- Shields a sideways-looking infrared emitter in the rim of a flying toy, and holds it in its port. Stray light must not leak into the cage.
- Datum: distance from the toy's centre line, along the port's axis.
- Port: a round bore, 4.7 mm across, that ends at the rim's face at 54 mm. It is closed all round only from about 52.4 mm outward; its floor alone reaches in to about 50.3 mm.
- Emitter: a clear 3 mm lamp. The front of its 3.8 mm flange is at 47.8 mm, and its lens ends at 52.0 mm. A boot of black heat-shrink, 0.25 mm thick, covers the flange's back and edge.
- It is pushed in from outside by hand, together with the emitter, without glue.
- It has to hold through 1 m drops.
- 600,000 a year.

A plain soft tube can seal and hold at once, if it is too big for the port and too small for the lamp. Black silicone does that and blocks the light. It comes as tube, so the only work is a straight cut, with no mould to pay for.

The outside is 5.0 mm, which the port squeezes by 0.3 mm. The bore is 2.8 mm, which the lamp stretches by 0.2 mm. Together these give the grip that takes the place of glue. Only about 1.2 mm of the tube's length is squeezed all round, so drops have to show whether that is enough.

At 5.8 mm long, it runs from the lamp's flange to 53.6 mm. That is 1.6 mm past the lens, so light leaves forward only, and 0.4 mm inside the rim's face, where a scrape along a wall doesn't catch it.

The model, in build123d:

```python
"""Side sleeve. Its inner end is at z = 0, which is 47.8 mm from the toy's centre line; +z points outward along the port."""

from build123d import *

CRADLE_R = 45.75
CRADLE_T = 1.6
LED_FLANGE_H = 1
SLEEVE_D, SLEEVE_BORE, SLEEVE_END = 5, 2.8, 53.6
BOOT_WALL = 0.25
SIDE_EMITTER_R = CRADLE_R + CRADLE_T / 2 + BOOT_WALL
SLEEVE_R = SIDE_EMITTER_R + LED_FLANGE_H
outer = SLEEVE_D
bore = SLEEVE_BORE
length = SLEEVE_END - SLEEVE_R

with BuildPart() as piece:
    with BuildSketch():
        Circle(outer / 2)
        Circle(bore / 2, mode=Mode.SUBTRACT)
    extrude(amount=length)

result = piece.part
```
